The upper end of a vertical ball screw needs a fixed bearing seat. Datum: the screw's axis, and z 0 at the lower face of its bearings.

Two angular contact bearings, 10 x 26 x 8, are stacked from z 0 to 16. A steel retainer plate, 33 x 36, lies on top and must clamp their outer rings; its M3 holes are at ±12.5, ±13.5. The block stands against a flat wall 24 mm behind the axis. Two M4 screws come through this wall at x -11.5 and 16, z 1, reaching 6 mm in, and 4 mm dowels sit at x -7 and 18, z 10.

The motor can push or pull the screw with 680 N. A rail carriage passes on the left beyond x -16.8, a wall stands at x 24, and the nut's screws rise to 9 mm below the bearings when the end stop gives. Axis and wall must be parallel. One per machine, 300 a year.

I mill a solid block of 6061, 39.5 x 42 x 20 mm; its left side stays 0.3 mm off the passing carriage. The 26 mm bore and the wall face decide whether the screw runs true.

The bore ends on a lip with a 21 mm hole, which holds the outer rings and clears the inner ones. The lip is 4.3 mm thick, so 680 N shears it at only 2 MPa. The seat is 15.7 mm deep: the 16 mm stack stands 0.3 mm proud and the retainer clamps the rings, not the block.

A downward pull tries to tip the block off the wall: 680 N x 24 mm = 16.3 N m. The screws sit 5.3 mm above the lower edge, so each sees 1.5 kN. Tightened to 2 N m they hold about 2.5 kN, or 2 x 2.5 kN x 5.3 mm = 26.5 N m together, so the block tips off only at 1.1 kN. The joint doesn't stay closed over its whole height, though: at 680 N the remaining 10.2 N m put the wall's 5 kN just 2 mm above the lower edge, so only about the lowest 6 mm still press on the wall. A stalled motor can thus tilt the screw's axis a little, though it must stay parallel to the wall. The block still needs a third M4 screw through the wall, at x 8, z 12, which is 16.3 mm above the lower edge. The three hold 2.5 kN x (5.3 + 5.3 + 16.3) mm = 67.3 N m; at 680 N the remaining 51 N m put the wall's 7.5 kN 6.8 mm above the lower edge, and a push puts it at 11.1 mm. Both lie in the middle third of the 20 mm face, 6.7 to 13.3 mm, so all of it just stays pressed on the wall. Two dowels, pressed 5 mm deep, fix the position.

The model, in build123d:

```python
"""Bearing block. Its origin is on the screw's axis at the block's underside, 4.3 mm below the bearings' lower face, the brief's z 0."""

from collections import Counter
from build123d import *

CUT = Mode.SUBTRACT
RIGHT = (1, 0, 0)
BACK = (0, 1, 0)
UP = (0, 0, 1)
BOTH = (-1, 1)
PITCH = {2: 0.4, 3: 0.5, 4: 0.7, 5: 0.8, 6: 1, 8: 1.25}
CLEARANCE = {2: 2.4, 3: 3.4, 4: 4.5, 5: 5.5, 6: 6.6, 8: 9}
COUNTERBORE = {2: 4.4, 3: 6.5, 4: 8, 5: 10, 6: 11}
DOWEL_D = 4
DOWEL_HOLE = 6
PRESS = 0.02
SHEET_T = 2
X_POSE = 150
Z_REAR, Z_BOTTOM = 381, 365
HOUSING_BACK = 8
SCREW_AT = (13, -32)
SCREW_SHOULDER = 219
BEARING_BLOCK_H, RETAINER_HOLES, RETAINER_T = 20, (25, 27), 3
BEARING_NIP = 0.3  # the outer rings stand proud of the block, so that the retainer clamps them


def facing(way, at=(0, 0, 0), x=None):
    """A frame at a point whose z points that way."""
    return Plane(origin=at, z_dir=way, x_dir=x or (BACK if abs(way[0]) == 1 else RIGHT)).location


def spots(frame, way, points):
    return [frame * facing(way, p) for p in points]


def corners(x, y, z=0):
    """The corners of a centred pattern; two if one pitch is nought."""
    return sorted({(a * x / 2 + 0.0, b * y / 2 + 0.0, z) for a in BOTH for b in BOTH})


class Screws:
    """A set of like screws. Each place lies under a head; grip is what the screw passes before its thread, sink its counterbore.

    Set screws, and all screws on the moving bodies and the motors, go in with medium thread lock.
    """

    KINDS = {"ISO4762": "Cap screw", "ISO7380": "Button screw", "ISO7045": "Pan screw", "ISO4026": "Set screw", "ISO4017": "Hexagon screw"}
    sets, counted = [], Counter()

    def __init__(self, standard, d, length, places, grip=0, sink=0, thread=None, body="frame"):
        self.standard, self.d, self.length, self.places, self.grip, self.sink, self.body = standard, d, length, places, grip, sink, body
        self.thread = length - grip + 2 * PITCH[d] if thread is None else thread
        self.piece = f"{self.KINDS[standard]} M{d}x{length}"
        self.copies = [f"{self.piece}-{self.counted[self.piece] + k + 1}" for k in range(len(places))]
        self.counted[self.piece] += len(places)
        self.sets.append(self)


Z_UNIT = Pos(X_POSE, Z_REAR, Z_BOTTOM)
BALL_SCREW = Z_UNIT * Pos(*SCREW_AT, SCREW_SHOULDER)
RETAINER = BALL_SCREW * Pos(0, 0, 16)
BEARING_BLOCK = RETAINER * Pos(0, 0, -BEARING_NIP - BEARING_BLOCK_H)
RETAINER_SCREWS = Screws("ISO7380", 3, 10, spots(RETAINER, UP, corners(*RETAINER_HOLES, RETAINER_T)), RETAINER_T + BEARING_NIP, body="carriage")
BEARING_BLOCK_SCREWS = Screws("ISO4762", 4, 16, spots(Z_UNIT, BACK, [(x, SHEET_T, SCREW_SHOULDER + 1) for x in (1.5, 29)]), SHEET_T + HOUSING_BACK, body="carriage")
BLOCK_DOWELS = spots(Z_UNIT, BACK, [(x, -HOUSING_BACK, SCREW_SHOULDER + 10) for x in (31, 6)])


def span(x0, x1, y0, y1, mode=Mode.ADD, r=0):
    """A rectangle between limits, in the open sketch."""
    with Locations(((x0 + x1) / 2, (y0 + y1) / 2)):
        if r:
            RectangleRounded(abs(x1 - x0), abs(y1 - y0), r, mode=mode)
        else:
            Rectangle(abs(x1 - x0), abs(y1 - y0), mode=mode)


def rod(d, z0, z1, mode=Mode.ADD):
    """A cylinder along z, in the open part."""
    with Locations((0, 0, (z0 + z1) / 2)):
        Cylinder(d / 2, abs(z1 - z0), mode=mode)


def seat(d, z0, z1, lead=0.5):
    """A fitting bore from its shoulder z0 up to its mouth z1, with a lead-in chamfer."""
    rod(d, z0, z1, CUT)
    with Locations((0, 0, z1 - lead / 2)):
        Cone(d / 2, d / 2 + lead, lead, mode=CUT)


def drill(frame, *sets):
    """Counterbore, clearance hole, thread and tap drill for sets of screws, in the open part, which lies at frame."""
    for s in sets:
        end, core = -s.grip - s.thread, s.d - PITCH[s.d]
        with BuildPart() as tool:
            if s.sink:
                rod(COUNTERBORE[s.d], 0, s.sink)
            rod(CLEARANCE[s.d], -s.grip, 0)
            rod(s.d, end, -s.grip)
            rod(core, end - 2.5 * PITCH[s.d], end)
        cut_at(frame, s.places, tool.part)


def cut_at(frame, places, tool):
    with Locations(*[frame.inverse() * at for at in places]):
        add(tool, mode=CUT)


def ream(frame, dowels, below, above):
    """Dowel holes in the open part: a press fit below the joint face, or H7 above it."""
    with Locations(*[frame.inverse() * at for at in dowels]):
        rod(DOWEL_D - PRESS if below else DOWEL_D, -below, above, CUT)


with BuildPart() as block:
    with BuildSketch():
        span(-16.5, 23, -18, -SCREW_AT[1] - HOUSING_BACK, r=1)
    extrude(amount=BEARING_BLOCK_H)
    seat(26, BEARING_BLOCK_H + BEARING_NIP - 16, BEARING_BLOCK_H)  # two 7000 bearings
    rod(21, 0, BEARING_BLOCK_H, CUT)
    drill(BEARING_BLOCK, RETAINER_SCREWS, BEARING_BLOCK_SCREWS)
    ream(BEARING_BLOCK, BLOCK_DOWELS, DOWEL_HOLE, 0)

result = block.part
```
